- Spreads the pressure of eight M4 screws that clamp a thin gear cup's boss to a robot joint's output.
- The boss is 40 mm across with a 20 mm bore; the screws sit on a 30 mm circle and are tightened to 4.4 N m.
- Friction in that clamp carries 110 N m at peak.
- A 16 mm tube passes through the middle and turns with the boss.
- 12 mm behind the boss a hub spins at up to 3000 rpm; screw heads must stay clear of it.
- Greased, closed space. 800 a year.

At 4.4 N m each M4 screw pulls about 4.4 / (0.2 x 0.004) = 5.5 kN. Its head bears on some 22.6 mm², which makes 243 MPa, so the plate is 304 stainless steel rather than a soft metal that would creep and lose the clamp.

One ring under all eight heads spreads the load better than single washers, and can't be left out at one screw. It is as wide as the boss, 40 mm. The 17 mm bore clears the tube by 0.5 mm all round, and the holes are 4.5 mm.

With 2 mm of plate and 4 mm of head, 6 mm remain to the spinning hub. The part is flat, so a laser cuts it complete.

The model, in build123d:

```python
"""Large flexspline plate."""

import math
from types import SimpleNamespace as Sizes
from build123d import *

CLEAR = {2: 2.4, 3: 3.4, 4: 4.5, 5: 5.5, 8: 9}
BALL_BEARINGS = {"6805": (25, 37, 7), "6803": (17, 26, 5), "6704": (20, 27, 4), "6702": (15, 21, 4), "6700": (10, 15, 4)}
SNAP_PLAY = 0.05
SNAP_LAND = 1.2
REAR_LIP = 0.8  # behind the cable tube's bearing
BRAKE_HUB_LENGTH = 8
WASHER_THICK = 2
CAP_THICK = 8
CAP_PILOT = 1.5
MID_WALL = 6
WAVE_WASHER = 0.8
THIN_WALL = 1.5
ENCODER_ROOM = 9
ENCODER_SHIM = 0.5  # chosen from 0.1 to 1 in steps of 0.05: one lays the motor's ring flush with the output's, the other sets the reader's gap to 0.4
REAR_FLOOR = 5
BOARD_LIFT = 4
SPOKE_END = 8


def joint_module(**sizes):
    """A module's sizes, with the radii and levels that follow from them."""
    m = Sizes(**sizes)
    m.skirt, m.rim_screws, m.body, m.groove = m.skin - 3, m.skin - 6, m.skin - 9, m.skin - 1.5
    m.inner, m.outer, m.roller_width = m.roller[0] / 2, m.roller[1] / 2, m.roller[2]
    m.hub, m.can = m.inner + 3, m.stator + THIN_WALL
    m.spoke_root, m.spoke_tip = m.hub + 2, m.skirt - SPOKE_END
    m.radial_z = m.ring / 2 - 0.25
    m.roller_back = m.ring + m.reach
    m.roller_front = m.roller_back + m.roller_width
    m.sensor_back = m.roller_front + 4.5
    m.sensor_front = m.sensor_back + m.sensor_thick
    m.cup_z = m.roller_back - 4
    m.spline_front = m.cup_z - m.cup_depth
    m.spline_back = m.spline_front - m.spline_width
    m.cap_back = m.spline_back - CAP_THICK
    m.front_bearing_z = m.spline_back - 5.5 - BALL_BEARINGS[m.front_bearing][2]
    m.stack_front = m.cap_back - CAP_PILOT - 1 - m.overhang
    m.stack_back = m.stack_front - m.stack
    m.wall_front = m.stack_back - m.overhang - 1
    m.brake_front = m.wall_front - MID_WALL
    m.brake_back = m.brake_front - m.brake_length
    m.floor_front = m.brake_back - ENCODER_ROOM
    m.floor_back, m.reader_z = m.floor_front - REAR_FLOOR, m.floor_front + ENCODER_SHIM
    m.board_z, m.tube_bearing_z = m.floor_back - BOARD_LIFT, m.floor_back + REAR_LIP
    m.tube = BALL_BEARINGS[m.tube_bearing][0] / 2
    m.journal, m.rear_journal = BALL_BEARINGS[m.front_bearing][0] / 2, BALL_BEARINGS[m.rear_bearing][0] / 2
    m.cap_boss = m.front_bearing_z - SNAP_PLAY - m.snap_ring[1] - SNAP_LAND
    m.rear_bearing_z = m.wall_front - BALL_BEARINGS[m.rear_bearing][2]
    m.washer_z, m.hub_back = m.rear_bearing_z - WAVE_WASHER, m.brake_front - BRAKE_HUB_LENGTH
    m.nose, m.tail = m.journal - 0.5, m.rear_journal - 0.25
    return m


LARGE = joint_module(
    name="Large", skin=53, ring=11, reach=6, screw=4, radial_length=14, radial_thread=8, roller=(45, 70, 10), clamp_screws=39, sensor_thick=8, spokes=8, spoke=6.5, rim_count=16, rim_length=14,
    gear=25, spline=42.5, spline_width=10, spline_screws=37.5, spline_length=20, cup=31.5, cup_depth=21.8, cup_room=32.5,
    boss=20, boss_bore=10, boss_thick=5, boss_screws=15, boss_count=8, boss_length=16, hub_screws=17,
    stator=35, air_gap=25.5, rotor_bore=20, stack=22, overhang=5, rotor_land=3, bay_corner=5.4, motor_screws=40.5, phase_wire=1.6,
    front_bearing="6805", rear_bearing="6704", tube_bearing="6702", seal=(25, 32, 4), tube_seal=(16, 22, 3), snap_ring=(2, 1.2), snap_depth=0.5, snap_width=1.5, shaft_bore=8.4, tube_bore=6.5,
    brake=28, brake_length=13, brake_screws=24, rated=87, peak=110, gear_torque=87, motor_torque=1.5, brake_torque=1.5)


def circle_of(radius, count, start=0):
    """Places on a screw circle."""
    return [polar(radius, start + 360 * i / count) for i in range(count)]


def polar(radius, angle):
    return radius * math.cos(math.radians(angle)), radius * math.sin(math.radians(angle))


def boss_circle(m):
    return circle_of(m.boss_screws, m.boss_count)


m = LARGE

with BuildPart() as plate:
    with BuildSketch():
        Circle(m.boss)
        Circle(m.tube + 1, mode=Mode.SUBTRACT)
        with Locations(boss_circle(m)):
            Circle(CLEAR[m.screw] / 2, mode=Mode.SUBTRACT)
    extrude(amount=WASHER_THICK)

result = plate.part
```
